Floor plate of a self-driving shopping cart; 60 a year, indoors. Datum: centreline, midway between the drive wheels; x forward, y to the right, in mm.
- Two axle blocks, 56 long and 36 wide, at (0, ±125): M6 screws at x ±15; 4 mm dowels at (23, −10) and (−23, 10) from each block's centre.
- M6 screws: caster bracket x 244, y ±40 and ±120; posts x 195 and 75, y ±137; column x 6 and −62, y ±50.
- M4 screws, with no room for nuts: board bridge x 176 and 86, y ±113; motor driver x 145 and 85, y ±70; skirt x 215 and 105, y ±153, and x −63, y ±94.
- Brakes, 71 across, start at y ±143; their axis is 14.5 above the plate's top.
- The surrounding tub is 162 wide each side from x 270, 158 at x 0, 110 at x −63, and ends at x −91.
- Each wheel pushes up with 300 N at y ±203.

Nearly everything bolts to this plate at one level, so a flat plate does the job, laser cut from 6 mm aluminium 6061-T6.

Thickness: 300 N at 203 mm, carried to the column at 50 mm, gives 46 N·m. Over 200 mm of the plate's length that is 46,000 / (200 × 6²/6) = 38 MPa. The stress is highest at a block's inner edge, 107 mm out, where the load has only the block's 56 mm to enter by: 300 × (203 − 107) = 28,800 N·mm, and 28,800 / (56 × 6²/6) = 86 MPa. The alloy yields at about 240 MPa, so 6 mm is enough. Six millimetres also gives the fourteen M4 threads one and a half diameters, so they are tapped straight into the plate.

The outline follows the tub about 2 mm inside it, 320 mm wide and 357 mm long. The brakes hang lower than the plate, so each side has a notch 71 mm long that stays 0.5 mm clear of the brake's inner face. M6 holes are 6.6 mm, because the screws only clamp. The wheels' direction comes from the dowels, so those four holes are 4.03 mm: a wheel can come off and go back in line. A laser can't hold that size, so it leaves these four out: they are drilled through the plate into the blocks, clamped in line, and then reamed, to 4.03 mm in the plate.

The part in FreeCAD (millimetres):

```python
"""Base plate, with its underside at z = 0.

Here x runs to the rear and the drive wheels' axis is at x = 240, so x is 240 less the brief's x; y is as in the brief.
"""

import FreeCAD as App
import Part
from FreeCAD import Vector
from math import cos, radians, sin

PLAN_FRONT = -222
PLAN_ARCS = [(530, 9), (110, 81), (700, 109), (126, 170), (220, 180)]  # radius, heading at its end
PLAN_FLAT = 4  # a flat between two arcs of the cart's outline
WALL = 3
COVE = WALL / 2  # radius in the tub's inside corners
FAR = 1200
TUB_GROW = 12
TUB_SHIFT = 13
TUB_HALF = 165
TUB_FRONT = -33
TUB_CORNER = 24
SKIRT_SCREWS = [(25, -153), (135, -153), (303, -94)]
AXLE_X = 240
TRACK = 406
BRAKE_D = 71
PLATE_T = 6
BLOCK_W = 36
BLOCK_Y = 125
BLOCK_PITCH = (30, 20)
BLOCK_DOWELS = [(-23, -10), (23, 10)]
BRAKE_Z = BLOCK_Y + BLOCK_W / 2 - TRACK / 2
BRACKET_BOLTS = [(-4, y) for y in (-120, -40, 40, 120)]
POST_Y = 137
MIDDLE_POSTS, REAR_POSTS = ([(x, -POST_Y), (x, POST_Y)] for x in (45, 165))
LONG_POSTS = MIDDLE_POSTS + REAR_POSTS
FOOT_BOLTS = [(x, y) for x in (234, 302) for y in (-50, 50)]
HAT_SCREW = 11
RACK_X = 109
RACK_SPAN = 204
RACK_PITCH = (90, RACK_SPAN + 2 * HAT_SCREW)
DRIVER_X = 125
DRIVER_SCREWS = [(DRIVER_X + x, y) for x in (-30, 30) for y in (-70, 70)]
CLEAR = {3: 3.4, 4: 4.5, 6: 6.6, 8: 9}
DOWEL_FREE = 4.03


def polar(r, angle, centre=(0, 0)):
    return centre[0] + r * cos(radians(angle)), centre[1] + r * sin(radians(angle))


def plan_arcs():
    """The left half of the plan from the front to the rear: centre, radius, first and last heading of each arc."""
    arcs, point, heading = [], (PLAN_FRONT, PLAN_FLAT / 2), 0
    for radius, end in PLAN_ARCS:
        centre = polar(radius, heading, polar(PLAN_FLAT, heading - 90, point))
        arcs.append((centre, radius, heading, end))
        point, heading = polar(-radius, end, centre), end
    return arcs


def plan(grow=0, shift=0):
    half = []
    last = Vector(PLAN_FRONT - grow + shift, 0, 0)
    for (x, y), radius, first, end in plan_arcs():
        start, middle, stop = (Vector(*polar(-radius - grow, a, (x + shift, y)), 0) for a in (first, (first + end) / 2, end))
        half.append(Part.LineSegment(last, start).toShape())
        half.append(Part.Arc(start, middle, stop).toShape())
        last = stop
    half.append(Part.LineSegment(last, Vector(last.x, 0, 0)).toShape())
    other = [e.mirror(Vector(0, 0, 0), Vector(0, 1, 0)) for e in reversed(half)]
    return Part.Face(Part.Wire(half + other))


def both_sides(points):
    return list(points) + [(x, -y) for x, y in points]


def grid(centre, pitch):
    return [(centre[0] + i * pitch[0] / 2, centre[1] + j * pitch[1] / 2) for i in (-1, 1) for j in (-1, 1)]


def rounded_box(x, y, length, width, radius):
    """A block as thick as the plate, with its low corner at x, y and its upright edges rounded."""
    box = Part.makeBox(length, width, PLATE_T, Vector(x, y, 0))
    return box.makeFillet(radius, [e for e in box.Edges if e.BoundBox.ZLength > PLATE_T / 2])


def tub_block(inset):
    outline = plan(TUB_GROW - inset, TUB_SHIFT).extrude(Vector(0, 0, PLATE_T))
    half = TUB_HALF - inset
    return outline.common(rounded_box(TUB_FRONT + inset, -half, FAR, 2 * half, TUB_CORNER - inset))


def block_screws(x=0, y=0):
    """The two screws that hold an axle block on this plate."""
    return [(x - BLOCK_PITCH[0] / 2, y), (x + BLOCK_PITCH[0] / 2, y)]


def holes(points, diameter):
    return [Part.makeCylinder(diameter / 2, PLATE_T, Vector(x, y, 0)) for x, y in points]


BASE_BLOCK_BOLTS = both_sides(block_screws(AXLE_X, -BLOCK_Y))
BASE_DOWELS = [(AXLE_X + x, side * BLOCK_Y + y) for side in (-1, 1) for x, y in BLOCK_DOWELS]
RACK_SCREWS = grid((RACK_X, 0), RACK_PITCH)
BASE_TAPPED = both_sides(SKIRT_SCREWS) + RACK_SCREWS + DRIVER_SCREWS

plate = tub_block(WALL + COVE + 0.5)

cuts = holes(BASE_TAPPED, 4)
cuts += holes(BRACKET_BOLTS + LONG_POSTS + FOOT_BOLTS + BASE_BLOCK_BOLTS, CLEAR[6])
cuts += holes(BASE_DOWELS, DOWEL_FREE)
brake_half = 0.5 - BRAKE_Z
for x, y in both_sides([(AXLE_X, TRACK / 2)]):  # room for the brakes
    cuts.append(rounded_box(x - BRAKE_D / 2, y - brake_half, BRAKE_D, 2 * brake_half, 2))

result = plate.cut(cuts).removeSplitter()
Part.show(result)
```
